Each pallet roller of an AGV turns on a fixed axle that sticks out of a box beam, and a year's vehicles need 1,920 of them. From the beam's face, two 6005 bearings (25 x 47 x 12) sit at 11 to 23 mm and 120 to 132 mm out, with the inner one against a spacer and the outer one held by a 25 mm shaft circlip; inward, the beam is 50 mm deep with 6 mm walls, bored 25 mm in the near wall and 18 mm in the far one, and an M16 lock nut pulls up behind it. The pallet presses on the roller 110 mm out with 6.5 kN as a rule, or 9.8 kN if one roller takes half of it, and the nut must be turned with the roller on or off.

Bending at the beam's face rules this piece. With 25 mm fixed by the bearings, 6,500 N x 110 mm over 1,527 mm³ gives about 470 MPa, and half a pallet gives 706. Mild steel would bend, so the axle is turned from 42CrMo4 bar that is bought tempered, with a yield of 750 MPa.

No step is allowed where it bends most. The bearing journal and the shank differ by only 0.03 mm, and a short taper joins them. The circlip's groove lies near the free end, beyond the load.

Inside the beam, the shoulder at 44 mm meets the far wall. The 18 mm spigot ends 1 mm short of the wall's outside, so that the nut clamps the wall and not the axle.

An 8 mm hexagon socket in the threaded tail takes a key. It holds the axle while a ring spanner turns the nut, whether or not a roller hides the other end.

The model, in CadQuery:

```python
"""Stub axle."""

import math
import cadquery as cq

ROLLER_X = 322
BEARING = (25, 47, 12)  # 6005
BEARING_X = (328, 437)
AXLE_SEATS = (25, 18)  # in the beam's inner and outer wall
BEAM_X = 460
BEAM = (50, 120, 6)

AXLE_GROOVE, AXLE_TIP = BEAM_X - BEARING_X[0], BEAM_X - ROLLER_X - 1
AXLE_SHOULDER, AXLE_THREAD, AXLE_END, CLIP_GROOVE = BEAM[2] - BEAM[0], 1 - BEAM[0], -BEAM[0] - 27, (23.9, 1.3)
AXLE_JOURNAL, AXLE_SHANK, AXLE_SPIGOT = BEARING[0] / 2 - 0.005, AXLE_SEATS[0] / 2 - 0.02, AXLE_SEATS[1] / 2 - 0.02
AXLE_SOCKET, AXLE_PILOT = (8, 10), (8.2, 13)  # for an ISO 2936 key of 8; the hole that it is broached in
AXLE_NOSE = [(AXLE_JOURNAL - 1, AXLE_TIP), (AXLE_JOURNAL, AXLE_TIP - 1)]
AXLE_TAIL = [(6.5, AXLE_END), (8, AXLE_END + 1.5), (8, AXLE_THREAD), (AXLE_SPIGOT - 0.5, AXLE_THREAD), (AXLE_SPIGOT, AXLE_THREAD + 0.5), (AXLE_SPIGOT, AXLE_SHOULDER),
             (AXLE_SHANK - 0.5, AXLE_SHOULDER), (AXLE_SHANK, AXLE_SHOULDER + 0.5), (AXLE_SHANK, 1), (AXLE_JOURNAL, 3)]


def make_stub_axle():
    """The beam's face lies at z = 0; an M16 nut draws the shoulder against its far wall. A DIN 471 groove at the nose.
    A key in the tail's hexagon socket holds it while a ring spanner turns the nut, with the roller on or off."""
    half_section = [(0, AXLE_TIP), *AXLE_NOSE, *reversed(AXLE_TAIL), (0, AXLE_END)]
    axle = cq.Workplane("XZ").polyline(half_section).close().revolve(360, (0, 0), (0, 1))
    groove = sleeve(CLIP_GROOVE[0], BEARING[0] + 2, CLIP_GROOVE[1]).translate((0, 0, AXLE_GROOVE))
    tail = cq.Workplane("XY", origin=(0, 0, AXLE_END))
    pilot = tail.circle(AXLE_PILOT[0] / 2).extrude(AXLE_PILOT[1])
    socket = hex_socket(AXLE_SOCKET[0], AXLE_END + AXLE_SOCKET[1], AXLE_SOCKET[1])
    return axle.cut(groove).cut(pilot).cut(socket)


def hex_socket(flats, top, deep):
    return cq.Workplane("XY", origin=(0, 0, top)).polygon(6, flats / math.cos(math.pi / 6)).extrude(-deep)


def sleeve(inside, outside, length):
    return cq.Workplane("XY").circle(outside / 2).circle(inside / 2).extrude(length)


result = make_stub_axle()
```
